A depth camera and two flame sensors look out of a groove across a robot's front as one black bar. They need something to stand on, with no fixing visible from outside.

Datum: the middle of the groove's upright floor, outer face; y inward, z up. The shell is 5 mm thick. The floor spans z ±18, measured to its corners before blending, and below it the wall leans outward, 42° from the vertical. The blend between them has a radius of 12 mm on the outer face. The window in the floor is 220 × 28 mm.

All three units have their faces at y 0, their undersides at z −13, and are 40 mm deep. The camera is 165 mm wide, 300 g, with M4 threads at x ±40, y 24. The sensors are 26 mm wide, 30 g each, at x ±96, with M4 threads at y 14 and 30. Gaps to the window must not depend on the robot's frame. 120 a year, indoors.

The mount hangs on the shell itself, so the bar and its window move together. The hidden surface nearest to the units' undersides is the inside of the sloping wall below the groove. A foot 110 mm wide and 3 mm thick follows that slope and its blend and is glued there, over about 25 mm. The units weigh 0.36 kg, or 3.5 N, which is little for that area.

From the foot a level shelf, 3 mm thick, runs under all three units, 218 mm wide and from y 7 to 36. It stays 2 mm clear of the shell's inner face. Its ends overhang the foot by 54 mm, but each carries only 30 g. Six 4.5 mm holes take M4 screws from below.

The fitted foot and 120 pieces a year point to printed PA12, with no tool.

CAD program (FreeCAD, mm):

```python
"""Depth mount. The shelf of the depth camera and the flame sensors, bonded behind the lower face of their groove.
The origin is the robot's: the brief's datum, the middle of the groove's floor, lies at y -250, z 810."""

import math
import FreeCAD as App
import Part
from FreeCAD import Vector

WALL = 5  # formed ABS
BOND = 0.15  # glue line
FLANGE = 3
BEHIND = WALL + BOND  # depth of whatever is bonded behind the wall
REACH = 400  # further out than any face of the skin
GROOVE_Y, GROOVE_Z, GROOVE_H = 250, 810, 36  # floor of the depth camera's groove
GROOVE_UP, GROOVE_DOWN = 36, 42  # slopes of its two faces
GROOVE_ROOT = 12
DEPTH_W = 218
DEPTH_H = 26
FLAME_W = 26
FLAME_SCREWS = (14, 30)
FLAME_X = (DEPTH_W - FLAME_W) / 2
DEPTH_Z, DEPTH_MOUNT, DEPTH_SCREWS = GROOVE_Z - DEPTH_H / 2, (110, 44, 258), (80, 0, (0, -226))  # underside of the units; width of the foot, depth from its front edge to the shelf's rear edge, and how far ahead of the origin that front edge lies; the camera's screws


def both(points):
    """The points and their mirror images across x = 0."""
    return [(side * p[0], *p[1:]) for p in points for side in ((1, -1) if p[0] else (1,))]


def grid(along, across, at=(0, 0)):
    """The corners of a rectangle."""
    return [(at[0] + i * along / 2, at[1] + k * across / 2) for i in (-1, 1) for k in (-1, 1)]


def polar(radius, degrees):
    return (radius * math.cos(math.radians(degrees)), radius * math.sin(math.radians(degrees)))


def groove(inset=0):
    """What the depth camera's groove takes out of the front, this much deeper."""
    corners = []
    for side, slope in ((-1, GROOVE_DOWN), (1, GROOVE_UP)):
        z = GROOVE_Z + side * (GROOVE_H / 2 + inset * math.tan(math.radians(slope / 2)))
        run, fall = polar(80, slope)
        corners += [(inset - GROOVE_Y - fall, z + side * run), (inset - GROOVE_Y, z)][::-side]
    points = [Vector(-REACH, y, z) for y, z in corners]
    section = Part.Face(Part.makePolygon(points + points[:1]))
    cut = section.extrude(Vector(2 * REACH, 0, 0))
    roots = [e for e in cut.Edges if e.BoundBox.XLength > REACH and e.CenterOfMass.y > inset - GROOVE_Y - 0.01]
    return cut.makeFillet(GROOVE_ROOT + inset, roots)


FLAME_TAPS = both([(FLAME_X, y - GROOVE_Y) for y in FLAME_SCREWS])


def holes(sizes):
    """A sketch of round holes: a list of places for each diameter."""
    circles = [Part.Circle(Vector(x, y, 0), Vector(0, 0, 1), d / 2) for d, places in sizes for x, y in places]
    return Part.makeCompound([Part.Face(Part.Wire(circle.toShape())) for circle in circles])


width, depth, front = DEPTH_MOUNT
mount = Part.makeBox(width, depth, DEPTH_H, Vector(-width / 2, -front, DEPTH_Z - DEPTH_H))
mount = mount.cut(groove(BEHIND))
below = Part.makeBox(width, 2 * depth, DEPTH_H, Vector(-width / 2, -front - depth, DEPTH_Z - FLANGE - DEPTH_H))
mount = mount.cut(below.cut(groove(BEHIND + FLANGE)))
shelf = depth - front + GROOVE_Y - WALL - 2
mount = mount.fuse(Part.makeBox(DEPTH_W, shelf, FLANGE, Vector(-DEPTH_W / 2, depth - front - shelf, DEPTH_Z - FLANGE))).removeSplitter()
mount = mount.cut(holes([(4.5, [*set(grid(*DEPTH_SCREWS)), *FLAME_TAPS])]).extrude(Vector(0, 0, DEPTH_Z)))

result = mount
Part.show(result)
```
